This is the round outer cover over a drive wheel of an indoor service robot, the widest point of its base. The datum is the wheel's axle and the plane where the base's shell ends in a round rim of about 162 mm radius. Three M4 threads sit in a steel plate 18 mm inboard of that plane, on a 100 mm radius, one straight up and the others 120° apart. The floor is 135 mm below the axle, and at the head of a ramp it comes up to 11 mm nearer. To keep the robot narrow, the cover may stand out by 20 mm at most. It meets knocks from door frames and pallets, and must come off from outside with a hex key. Yearly need: 400.

The cover has to continue the shell's round rim, so I make it a shallow dish of 162 mm radius, moulded in PC-ABS and painted. It rises 9 mm at the rim and 16 mm at the crown, inside the 20 mm allowed. The wall is 3.5 mm because this is the first thing a door frame meets.

A full circle would reach below the floor, so the dish is cut off about 119 mm below the axle. That leaves nearly 16 mm on the flat and nearly 5 mm at a ramp's head.

Three bosses reach back 18 mm to the steel plate. The screws sit at the bottom of wells in them, on 2.5 mm floors, so the dish itself is not clamped. Three radial grooves, 2 mm deep, run over the wells and make their mouths part of a pattern. Under the grooves, and under a 34 mm round recess at the centre, only 1.5 mm of wall remains, which I accept because these places are small.

CAD program (CadQuery, mm):

```python
"""Wheel cover."""

import math
import cadquery as cq

WHEEL_D = 270
AXLE_Z = WHEEL_D / 2
CLEAR = {2: 2.4, 2.5: 2.9, 3: 3.4, 4: 4.5, 5: 5.5, 6: 6.6, 8: 9, 10: 11}
COUNTERBORE = {2: 4.4, 2.5: 5.2, 3: 6.5, 4: 8.2, 5: 10.2, 6: 11, 8: 15}
BASE_WALL = 3.5
SEAM = 0.3
SKIRT_Z = 15
COVER_R, COVER_X, COVER_SCREW_R = 162, 317, 100
GUARD_X = 295
GUARD_T = 4
COVER_SCREWS = [(COVER_SCREW_R * math.sin(math.radians(a)), COVER_SCREW_R * math.cos(math.radians(a))) for a in (0, 120, 240)]
FAR = 900
WELL_FLOOR = 2.5

# Its axis is z, its top +y.
rim, crown = 9, 16
foot = GUARD_X + GUARD_T - COVER_X


def dish(wall, bottom):
    """A solid dish, set in by a wall."""
    edge, edge_z = COVER_R - 0.3 - wall, rim - wall
    shoulder, top = COVER_R * 0.8, crown - wall
    lean = math.atan2(0.3, edge_z - bottom)
    slope = math.atan2(top - edge_z, edge - shoulder)
    # Lengths that the rounds take from the lines beside them
    a = (5 - wall) * math.tan((math.pi / 2 - lean - slope) / 2)
    b = 120 * math.tan(slope / 2)
    return (
        cq.Workplane("XZ")
        .moveTo(0, bottom)
        .lineTo(COVER_R - wall, bottom)
        .lineTo(edge + a * math.sin(lean), edge_z - a * math.cos(lean))
        .tangentArcPoint((edge - a * math.cos(slope), edge_z + a * math.sin(slope)), relative=False)
        .lineTo(shoulder + b * math.cos(slope), top - b * math.sin(slope))
        .tangentArcPoint((shoulder - b, top), relative=False)
        .lineTo(0, top)
        .close()
        .revolve(360, (0, 0, 0), (0, 1, 0))
    )


def peg(d, bottom, top, draft):
    """A round about z that widens upwards."""
    height = top - bottom
    return cq.Solid.makeCone(
        d / 2, d / 2 + height * math.tan(math.radians(draft)), height, cq.Vector(0, 0, bottom)
    )


def oblong(z, r):
    """The outline of a groove at a height, with corners of radius r."""
    return cq.Workplane("XY", origin=(0, 82.5, z)).rect(0.2, 74.2).offset2D(r).val()


# The part of the dish above the seam and the skirt
skirt_y = SKIRT_Z - AXLE_Z
chord = (
    cq.Workplane("YZ")
    .polyline([(skirt_y + (SEAM + 40) / 60, SEAM), (skirt_y + 1, 20), (FAR, 20), (FAR, SEAM)])
    .close()
    .extrude(FAR, both=True)
)
body = dish(0, 0).cut(dish(BASE_WALL, -1)).intersect(chord)

# Screw bosses
screws = cq.Workplane("XY").pushPoints(COVER_SCREWS)
body = body.union(screws.eachpoint(peg(COUNTERBORE[4] + 4, foot, crown - 2.5, 0.7)))

# Grooves
groove = cq.Workplane(obj=cq.Solid.makeLoft([oblong(crown - 2, 5.4), oblong(crown + 2, 6.4)], True))
for a in (0, 120, 240):
    body = body.cut(groove.rotate((0, 0, 0), (0, 0, 1), a))

# Hub
body = body.cut(cq.Workplane(obj=peg(34, crown - 2, crown + 3, 8)))

# Screw wells
body = body.cut(screws.eachpoint(peg(COUNTERBORE[4], foot + WELL_FLOOR, foot + 45, 0.7)))
body = body.cut(
    cq.Workplane("XY", origin=(0, 0, foot - 0.5))
    .pushPoints(COVER_SCREWS)
    .circle(CLEAR[4] / 2)
    .extrude(WELL_FLOOR + 1.5)
)

result = body
```
